Inside a syringe pump this part ties a hollow drive tube to the lead screw. Positions are (back, up) from the tube's axis; w runs from the part's inner end toward the pushing head.

- Tube: 15 mm, starting at w 15.4, with M2.5 threads at w 19.5 and 25.5, at -140°. A 5 mm cable sleeve leaves it at w 24, at 160°; the flat cable then hangs from (-10, -33).
- Steel guide rods: 6 mm, at (-32, -8) and (18, 3).
- Lead screw: 8 mm, at (0, -19).
- Half nut: 12 long, hubs 9.8 on the tube's axis, swings 21° forward. Its 10 mm spring lies in front, seated at -30.2.
- Press-in ball plungers, 4 x 8: one on the nut at (-1.8, -11.3), one upward at -8, w 17, its ball on a position strip 17 mm above the tube's axis.
- A 3 mm screwed cover closes the inner end.
- Thrust 100 N, 43 mm off the tube's axis. Travel 122 mm between stops 154.4 mm apart; so with cover, 32.4 mm long at most.
- 10,000 yearly.

This part slides on steel rods for years and holds many neighbours in line, so I mould it in acetal, which slides well without much grease.

The off-centre thrust tries to tilt it. The rods therefore bear only at the far ends: on 3 mm lands here and in the cover, 32.4 mm apart overall, with the holes opened to at least 6.9 mm between. One hole is round at 6.2 mm. The other is a slot 0.5 mm longer, along the line between the rods, so that an error in their spacing cannot jam it.

The tube's socket is 14 mm deep. It is moulded small and bored to 15.06 mm, since a drafted hole would let the tube rock. Two screws pass through 2.7 mm holes into the tube's threads, and an open slot lets the cable out.

A 12.4 mm deep pocket holds nut and spring, with a 3 mm wall behind it. Bosses take the two ball plungers in 3.92 mm holes, and an eye below guides the cable.

CAD program (build123d, mm):

```python
"""Carriage."""

from functools import cache
from math import atan2, degrees, radians, tan
from build123d import *

DRAFT = 1
PILOT = 2.4
TUBE_D = 15
SCREW_AT = (0, -19)
SCREW_D = 8
GUIDES, GUIDE_D, SLEEVE_D = [(-32, -8), (18, 3)], 6, 11
PLATE = 3
NUT_L, NUT_R, NUT_W, POCKET_L, CARRIAGE_L, NUT_SPRING = 12, 8.2, 0.03, 12.4, 29.4, 22
PRELOAD_AT = (-1.8, -11.3)
COVER_SCREWS = [(-17, 2.5), (8, -9.5), (-25, -28.5), (4.5, -28.5)]
LOCK_ANGLE, LOCK_W, WIRE_ANGLE, WIRE_W, WIRE_D = -140, (19.5, 25.5), 160, 24, 5  # the tube's two screws, and the open slot for the head's flat cable
FLEX_AT = (-10, -33)  # the eye under the carriage from which that cable rolls out
WIPER_U, WIPER_V, WIPER_W = -8, 8.5, 17
HUB_D = 10
SOCKET_D = TUBE_D + 0.06


def post(at, d, z0, z1, taper=DRAFT):
    """A round boss or cored hole, d across at z0, that narrows by its draft toward z1."""
    base, high = Plane((*at, z0), z_dir=(0, 0, z1 - z0)), abs(z1 - z0)
    return Solid.make_cone(d / 2, d / 2 - high * tan(radians(taper)), high, base) if taper else Solid.make_cylinder(d / 2, high, base)


def slab(sketch, z0, z1, taper=DRAFT):
    """The sketch at z0, drawn to z1 with draft."""
    base = Plane((0, 0, z0), z_dir=(0, 0, z1 - z0))
    with BuildPart() as part:
        extrude(sketch.moved(Pos(0, 0, z0)), abs(z1 - z0), dir=base.z_dir)
        if taper:
            draft(part.faces().filter_by(Plane.XY, reverse=True), base, taper)
    return part.part


def block(at, size, z0, z1, r=0.5, taper=DRAFT):
    with BuildSketch() as plan:
        with Locations(at):
            RectangleRounded(*size, r) if r else Rectangle(*size)
    return slab(plan.sketch, z0, z1, taper)


def outline(points, r=0, grow=0):
    with BuildSketch() as plan:
        Polygon(*points, align=None)
        if r:
            fillet(plan.vertices(), r)
        if grow:
            offset(amount=grow)
    return plan.sketch


SPRING_SEAT = -NUT_R - NUT_SPRING
POCKET = [(SPRING_SEAT, -24.5), (-21.5, -24.5), (-21.5, -29), (0.5, -28.5), (1.5, -25.3), (5.5, -24.8), (5.5, -13.5), (4.5, -9.5), (5.5, -6.5), (8.5, -5.5), (8.5, -1), (12, 0), (12, 6.5), (0, 7.5),
          (-6.4, 7), (-6.4, 11.8), (-9.6, 11.8), (-9.6, 6), (-12.5, 5.3), (-14, -0.5), (-19.5, -1), (-21.5, 1), (-26, -1.8), (-26, -10.5), (-27.5, -13.5), (SPRING_SEAT, -13.5)]


def carriage_plan():
    with BuildSketch() as plan:
        add(outline([(SPRING_SEAT - 2.5, -27), (-28, -32), (8, -32), (8, -14), (11.5, -10), (11, -3), (18, -2.5), (18, 8.5), (0, 10.5), (-9, 9), (-20, 5), (-32, -2.5), (SPRING_SEAT - 2.5, -13)], 1.5))
        with Locations(*GUIDES):
            Circle(SLEEVE_D / 2 + 0.2)
    return plan.sketch


def radial(w, angle=LOCK_ANGLE):
    """Pointing out of the tube."""
    return Pos(0, 0, w) * Rot(0, 0, angle) * Rot(0, 90, 0)


def guide_holes(w0, w1):
    """The front one is round; the rear one is a slot, so that the rods' spacing can't bind the carriage."""
    with BuildSketch() as plan:
        with Locations(GUIDES[1]):
            SlotCenterToCenter(0.5, GUIDE_D + 0.2, rotation=degrees(atan2(GUIDES[1][1] - GUIDES[0][1], GUIDES[1][0] - GUIDES[0][0])))
    return [post(GUIDES[0], GUIDE_D + 0.2, w0, w1, 0), slab(plan.sketch, w0, w1, 0)]


def wiper_seat():
    return post((0, 0), 3.92, WIPER_V, 40, 0).moved(Pos(WIPER_U, 0, WIPER_W) * Rot(-90, 0, 0))


def cable_slot(w, angle, toward):
    """Through one wall of the tube or of its socket, from w out to the open end."""
    with BuildSketch() as plan:
        SlotCenterToCenter(30, WIRE_D)
    return slab(plan.sketch, 3, 12, 0).moved(radial(w + 15 * toward, angle))


@cache
def make_carriage(drilled=True):
    wall = POCKET_L + PLATE
    with BuildPart() as carriage:
        add(slab(carriage_plan(), 0, wall, 0.6))
        add([post((0, 0), TUBE_D + 5, CARRIAGE_L, wall, -0.6)] + [post(at, SLEEVE_D - 0.6, CARRIAGE_L, wall, -0.6) for at in GUIDES])
        add(block((WIPER_U, 10), (6.8, 8.4), 0, WIPER_W + 3.5, taper=0.6))
        add([post(PRELOAD_AT, 6.8, wall + 7, wall, -0.6), block((FLEX_AT[0], FLEX_AT[1] - 0.2), (9, 3.6), 0, 3, taper=0.6)])
        add([slab(outline(POCKET, 0.8), 0, POCKET_L, 0.6), post(PRELOAD_AT, 3.92, POCKET_L, NUT_W + NUT_L + 8.5, 0)], mode=Mode.SUBTRACT)
        add([block(FLEX_AT, (5.2, 1.2), 0, 3, taper=0), cable_slot(WIRE_W, WIRE_ANGLE, 1)], mode=Mode.SUBTRACT)
        add([post(at, GUIDE_D + 1.5, 0, CARRIAGE_L - PLATE, 0.6) for at in GUIDES] + guide_holes(0, CARRIAGE_L), mode=Mode.SUBTRACT)
        add([post((0, 0), HUB_D + 0.2, 0, wall, 0), post((0, 0), TUBE_D - 0.6, wall, CARRIAGE_L, -0.6), post(SCREW_AT, SCREW_D + 0.8, POCKET_L, wall, 0)], mode=Mode.SUBTRACT)
        add([post(at, PILOT + 0.05, 0, wall, 0.55) for at in COVER_SCREWS] + [wiper_seat()], mode=Mode.SUBTRACT)
        if drilled:
            add([post((0, 0), SOCKET_D, wall, CARRIAGE_L, 0), *[post((0, 0), 2.7, 5, 13, 0).moved(radial(w)) for w in LOCK_W]], mode=Mode.SUBTRACT)
    return carriage.part


result = make_carriage()
```
